This part joins a stepper motor to the removable rotor of a lab pump, and a shaft seal runs on it. All z values are forward from the motor's face.

- Motor shaft: 8 mm, ending at z = 21, with a flat 3.5 mm from the axis from z = 6 onward.
- Seal: for a 15 mm shaft, from z = 19 to 26, lip at z = 24. It is pushed on from the front after the coupling is fixed to the motor. Behind it the housing bore is 22 mm.
- Liner: a soft U-shaped block, 13.5 mm long, 5.4 mm thick and 8.2 mm deep, with its mouth at z = 35. It takes the rotor's flat tang. The rotor's full shaft starts at z = 36.

It turns at up to 300 rpm with 0.5 N m; the stalled motor can hold 1.9 N m. Liquid from a split tube may reach the front of the seal. Quantity: 3,000 a year.

One part has to grip the motor, carry the seal and drive the tang. I turn it from 303 stainless bar, which cuts freely and resists spills at the seal, then mill the slot and drill and tap the side hole.

It is 30 mm long, from z = 5 to 35. The motor end is a hub 18 mm across, which leaves 2 mm all round in the housing. An M4 set screw at z = 13 meets the shaft's flat through 5 mm of hub wall; the 15 mm neck would give it only 3.5 mm.

The neck starts at z = 17.5, behind the seal, and its last 3 mm are tapered from 15 to 13 mm. A 15 mm seal needs an end of about 13 mm; one of 14 mm would be 1 mm too wide. The slot for the liner is 5.4 mm wide and 8.2 mm deep, so its floor is at z = 26.8. The lip at z = 24 therefore runs on an unbroken surface.

Getting it there takes a fitting sleeve. The seal has to pass the open slot, whose edges run 8.2 mm along the neck and can cut the lip. So I have the slot's edges deburred, and the seal pushed on over a smooth sleeve with a wall of at most 0.5 mm, which covers the neck from its front end back to z = 26 or further and has a nose tapered to 13 mm or less. The sleeve is then drawn off forward, and the liner goes in last. The liner's corners stand out of the taper, but they turn in a circle of 14.5 mm, within the neck's 15 mm.

The 8.02 mm bore is blind and 17 mm deep. It leaves 4.8 mm of solid metal below the slot, so no liquid gets through the middle.

The model, in FreeCAD:

```python
"""Coupling. z = 0 is its own motor end, 5 mm forward of the motor's face; the shaft seal runs between hub and slot."""

import FreeCAD as App
import Part
from FreeCAD import Vector

MOTOR_SHAFT = 8
SEAL = (15, 26, 7)
SLOT_W = 3
SLOT_DEEP = 7
COUPLING_D = 18
COUPLING_L = 30
COUPLING_BORE = 17
HUB_L = 12.5
SET_SCREW_AT = 8
LINER_T = 1.2


def rounds(places, d, z0, z1):
    """Plain holes, or pins, from z0 to z1."""
    return [Part.makeCylinder(d / 2, z1 - z0, Vector(x, y, z0)) for x, y in places]


def turned(*outline):
    """Revolves an outline of (radius, z) about the z axis."""
    points = [Vector(r, 0, z) for r, z in outline]
    section = Part.Face(Part.makePolygon(points + points[:1]))
    return section.revolve(Vector(0, 0, 0), Vector(0, 0, 1), 360)


hub, neck = COUPLING_D / 2, SEAL[0] / 2
coupling = turned((0, 0), (hub - 0.5, 0), (hub, 0.5), (hub, HUB_L), (neck, HUB_L), (neck, COUPLING_L - 3), (neck - 1, COUPLING_L), (0, COUPLING_L))
coupling = coupling.cut(rounds([(0, 0)], MOTOR_SHAFT + 0.02, 0, COUPLING_BORE))

# Deburr the slot's edges; the seal passes them on a fitting sleeve, before the liner goes in
slot_w = SLOT_W + 2 * LINER_T
slot_deep = SLOT_DEEP + LINER_T
slot = Part.makeBox(COUPLING_D, slot_w, slot_deep, Vector(-COUPLING_D / 2, -slot_w / 2, COUPLING_L - slot_deep))
coupling = coupling.cut(slot)

set_screw = Part.makeCylinder(2, COUPLING_D, Vector(0, 0, SET_SCREW_AT), Vector(0, 1, 0))
coupling = coupling.cut(set_screw)

result = coupling.removeSplitter()
Part.show(result)
```
